- In a small pellet hopper, this part closes the rear of the bin, sends 6 mm pellets forward to the port, and carries the motor that stirs them.
- Datum: the port's centre on the hopper's floor; y to the rear, z up.
- Hopper: 24 mm wide inside, rear wall at y = 84, lid's underside at z = 48. From y = 5.3 back, the floor has a 5 mm high rim along its walls.
- Stirring disc: 20 mm across, 1.5 mm thick, front face at y = 3.6, axis along y at z = 12. Pellets must not get past its edge.
- Gear motor: 12 × 10 mm, about 27 mm long, front face at y = 18.6, with a 4 mm boss and two M1.6 threads 9 mm apart across the hopper.
- The hopper tilts from 15° nose-down to 35° nose-up.
- Torque: 0.04 N m at stall. Two a year.

Nose-up is the hard case, because it flattens any slope that falls forward. At 45° the ramp still keeps 10° with the hopper raised 35°, and the stirrer helps the rest along.

Below the ramp stands a 1.5 mm front plate, flush with the disc. Its opening is 20.8 mm, which leaves a 0.4 mm gap that no 6 mm pellet can enter. The ramp starts 24 mm up, just above the disc, and ends in a flat roof at 47.5 mm, 0.5 mm under the lid. The roof runs to the rear wall and keeps pellets off the motor.

The motor sits against a 1.6 mm cross wall with a 4.4 mm hole for its boss. Its two screws go in from the front through the disc's opening, before the disc is fitted. The wall begins 5 mm up, to pass over the floor's rim.

Sintered PA12 makes these thin inner walls in one piece, and it glues in between the hopper's sides.

CAD program (CadQuery, mm):

```python
"""Hopper ramp. The bin's rear wall and ramp, which house the stirrer's motor; y = 0 lies 9 mm behind the port's centre, and z = 0 on the hopper's floor"""

import math
import cadquery as cq

HOPPER_PLY = 3
PRINT_FIT = 0.2  # a side
FEED_Y, FEED_D = -9, 7  # the port's centre and bore, for 6 mm pellets
HOPPER_W, HOPPER_L, HOPPER_H, HOPPER_Y = 30, 116, 51, -38
HOPPER_IN_W = HOPPER_W - 2 * HOPPER_PLY
HOPPER_IN_Y = (HOPPER_Y + HOPPER_PLY, HOPPER_Y + HOPPER_L - HOPPER_PLY)
FLOOR_RIM = 5
SKIN = 1.2
RAMP_SLOPE = 45
STIRRER_D = 20
STIRRER_T = 1.5
STIRRER_Z = 12
STIRRER_GAP = 0.4
STIRRER_Y = FEED_Y + FEED_D / 2 + 0.1  # the disc's front face, 0.1 behind the port's rear edge
MOTOR_BOSS = 4
MOTOR_SCREW_PITCH, MOTOR_SCREW_CLEAR, MOTOR_BEHIND, MOTOR_WALL = 9, 1.8, 15, 1.6  # M1.6; its front behind the stirrer's face
LID_SPIGOT = 3
RAMP_TOP = HOPPER_H - LID_SPIGOT - 0.5
SIDES = (1, -1)

MOTOR_HOLES = [(s * MOTOR_SCREW_PITCH / 2, 0) for s in SIDES]

rise, foot = math.tan(math.radians(RAMP_SLOPE)), 2 * STIRRER_Z
wall, inside, top = STIRRER_Y + MOTOR_BEHIND, STIRRER_Y + STIRRER_T, STIRRER_Y + (RAMP_TOP - foot) / rise
drop = SKIN / math.cos(math.radians(RAMP_SLOPE))


def underside(y):
    return y, foot - drop + (y - STIRRER_Y) * rise


ramp = (
    cq.Workplane("YZ")
    .polyline([
        (STIRRER_Y, 0), (inside, 0), underside(inside), underside(wall - MOTOR_WALL),
        (wall - MOTOR_WALL, FLOOR_RIM), (wall, FLOOR_RIM), underside(wall),
        underside(top + (drop - SKIN) / rise), (HOPPER_IN_Y[1], RAMP_TOP - SKIN),
        (HOPPER_IN_Y[1], RAMP_TOP), (top, RAMP_TOP), (STIRRER_Y, foot),
    ])
    .close()
    .extrude(HOPPER_IN_W / 2, both=True)
)

axis = cq.Plane(origin=(0, STIRRER_Y, STIRRER_Z), xDir=(1, 0, 0), normal=(0, 1, 0))
ramp = (
    ramp
    .cut(cq.Workplane(axis).circle(STIRRER_D / 2 + STIRRER_GAP).extrude(STIRRER_T))
    .cut(cq.Workplane(axis).circle(MOTOR_BOSS / 2 + PRINT_FIT).extrude(MOTOR_BEHIND))
    .cut(cq.Workplane(axis).pushPoints(MOTOR_HOLES).circle(MOTOR_SCREW_CLEAR / 2).extrude(MOTOR_BEHIND))
)

result = ramp
```
